- Leads a 10 mm cable trunk through the elbow of a robot arm and turns with the forearm, so the trunk inside it isn't twisted.
- Datum: the seat face on the forearm's aluminium housing; outward is positive.
- The housing has a 19 mm hole on the elbow axis, 10.5 mm long from the datum inward. There it opens into a cable slot 21 mm wide.
- A hollow shaft with a 20 mm bore runs from +4 to +70.6 at up to 240 rpm. Nothing may touch it.
- Outside it lies a fixed floor, top at +73.5, with a 57 mm hole. The trunk lies on this floor in a flat loop. The loop's inner end must be tied down 19 mm from the axis, on a 13 mm square adhesive mount that turns with the forearm.
- Under the floor and its hole a roller chain ISO 606 05B-1 runs on a sprocket on that shaft. The chain's middle is at +67.4, and its pins pass 25.6 mm from the axis. Nothing may touch it either.
- Load: a few newtons from the cable. Greasy, closed in.
- One per robot, 10 a year.

Two jobs meet here: a tube that shields the trunk from the fast shaft, and a small turntable for the tie. I make them one turned piece of 6061-T6, so the tie and the tube can't move against each other.

The tube is 19.05 mm outside and goes 9 mm into the housing's hole with a press of 0.05 mm, which holds far more than a few newtons. It takes about 3 kN to push in, so push on the tube's end, close round the bore: pushed at its rim, the flange would bend. In the shaft's 20 mm bore it keeps almost 0.5 mm all round. The bore is 13 mm, which passes the trunk and leaves a 3 mm wall over the 73 mm that stand free.

At the outer end is a flange of 56 mm, 1 mm thick, flush with the fixed floor at +73.5 and 0.5 mm clear of its hole. The tie mount fits wholly on it. Its underside stays 1.9 mm from the shaft's end.

The chain sets the flange's thickness. The chain's pins are up to 8.6 mm long and reach +71.7, 0.2 mm past the underside of a 2 mm flange at +71.5. At 1 mm the underside lies at +72.5, which leaves 0.8 mm over the pins. The pins run on under the fixed floor, so I ask its designer to make it 1 mm thick over the chain too, with its top still at +73.5. I ask the chain's designer to close it with a riveted link, as a spring clip adds up to 3.1 mm and has no room on either side: outward it would reach +74.8, through the flange, and inward +60, past the face of the elbow's reducer at +61.

Both mouths of the bore are flared, to 16 and 17 mm, because the trunk bends sharply there.

The model, in build123d:

```python
"""Elbow cable sleeve. Turns with the forearm, and so does the trunk in it; the inner end of the loop is tied on its flange.

z runs outward along the elbow axis from the middle of the arm; the brief's datum is at z = 21 (ELBOW_OUTPUT_X).
"""

from build123d import *

LEAD_IN = 0.5
PRESS = 0.05  # goes onto a pressed bush
LOOP_FLOOR = 94.5
LOOP_FLANGE = (56, 1)  # thin, to clear the pins of the chain under it
ELBOW_OUTPUT_X = 21
ELBOW_HOLLOW = 20


def blended(shape, *corners):
    """The sketch with a radius at the corner nearest each (u, v, radius)."""
    with BuildSketch() as sketch:
        add(shape)
        for u, v, radius in corners:
            fillet(sketch.vertices().sort_by_distance((u, v, 0))[0], radius)
    return sketch.sketch


def outline(*corners):
    """A polygon through (u, v) or (u, v, corner radius)."""
    points = [tuple(corner[:2]) for corner in corners]
    if sum(a[0] * b[1] - b[0] * a[1] for a, b in zip(points, points[1:] + points[:1])) < 0:
        points.reverse()
    with BuildSketch() as sketch:
        Polygon(*points, align=None)
    return blended(sketch.sketch, *[corner for corner in corners if len(corner) == 3])


def steps(start, *lengths):
    """The (diameter, z) corners of a stepped shaft or bore; each length is (diameter, z at its end)."""
    corners = []
    for diameter, end in lengths:
        corners += [(diameter, start), (diameter, end)]
        start = end
    return corners


def turned(outside, inside=None, edge=LEAD_IN, mode=Mode.ADD):
    """Revolves (diameter, z) or (diameter, z, radius) corners about z, with a chamfer on each square outer edge."""
    inside = inside or [(0, outside[0][1]), (0, outside[-1][1])]
    loop = [(corner[0] / 2, *corner[1:]) for corner in outside + inside[::-1]]
    corners = []
    for before, corner, after in zip(loop[-1:] + loop, loop, loop[1:] + loop[:1]):
        here = Vector(corner[:2])
        into, onward = here - Vector(before[:2]), Vector(after[:2]) - here
        square = into.normalized().cross(onward.normalized()).Z > 0.999
        if edge and square and corner[0] and len(corner) == 2 and min(into.length, onward.length) > 1.9 * edge:
            corners += [tuple(here - into.normalized() * edge)[:2], tuple(here + onward.normalized() * edge)[:2]]
        else:
            corners.append(corner)
    revolve(Plane.XZ * outline(*corners).face(), Axis.Z, mode=mode)


start, (flange, thickness) = ELBOW_OUTPUT_X - 9, LOOP_FLANGE
with BuildPart() as part:
    turned(steps(start, (ELBOW_HOLLOW - 1 + PRESS, LOOP_FLOOR - thickness), (flange, LOOP_FLOOR)),
           [(16, start), (13, start + 1.5), (13, LOOP_FLOOR - 2), (17, LOOP_FLOOR)], edge=0.3)

result = part.part
```
